Two circuit boards in a small servo lie one behind the other, and at each of two points a spacer must hold their facing sides 7.0 mm apart and fix the front board's position in the case. Taking the front board's rear face as zero, that board is 1 mm thick with a Ø2.5 hole, and the case in front of it has a Ø2.6 recess from 1.0 to 2.2 mm; an M1.6 × 14 screw passes from the rear board through everything into the case. Components and the case wall leave a free diameter of 5 mm; the place is dry, reaches 70 °C, and the total is 6,000 a year.

The spacer is clamped by the screw for the servo's whole life. Plastic would creep at 70 °C and let the screw go slack, so it is aluminium, turned from bar.

The body is Ø3.6 × 7 mm, which sets the distance between the boards. In front a spigot of Ø2.57 × 2 mm does two jobs. It is 0.07 mm tight in the board's hole, so the spacer stays on the board during assembly. Its last millimetre enters the case's recess with 0.03 mm of play and dowels the board there, which a screw in a clearance hole wouldn't do.

The 1.7 mm bore clears the M1.6 screw and leaves 0.43 mm of wall in the spigot. A 0.2 mm chamfer starts the spigot in the board, and 0.3 mm at the bore's rear end guides the screw in.

The model, in FreeCAD:

```python
"""Board spacer. z = 0 is its shoulder on the front board's rear face."""

import FreeCAD as App
import Part
from FreeCAD import Vector

LEAD_IN = 0.3
BUSH_LEAD_IN = 0.2
SPACER_L = 7
SPACER_D = 3.6
SPACER_BORE = 1.7
SPIGOT_D = 2.57
SPIGOT_L = 2


def rims(part, diameter, z):
    """The circular edges of this diameter at height z."""
    return [e for e in part.Edges if isinstance(e.Curve, Part.Circle) and abs(2 * e.Curve.Radius - diameter) < 1e-4 and abs(e.Curve.Center.z - z) < 1e-4]


spacer = Part.makeCylinder(SPACER_D / 2, SPACER_L, Vector(0, 0, -SPACER_L))
spacer = spacer.fuse(Part.makeCylinder(SPIGOT_D / 2, SPIGOT_L)).removeSplitter()
spacer = spacer.cut(Part.makeCylinder(SPACER_BORE / 2, SPACER_L + SPIGOT_L + 2, Vector(0, 0, -SPACER_L - 1)))
spacer = spacer.makeChamfer(BUSH_LEAD_IN, rims(spacer, SPIGOT_D, SPIGOT_L))
spacer = spacer.makeChamfer(LEAD_IN, rims(spacer, SPACER_BORE, -SPACER_L))

result = spacer
Part.show(result)
```
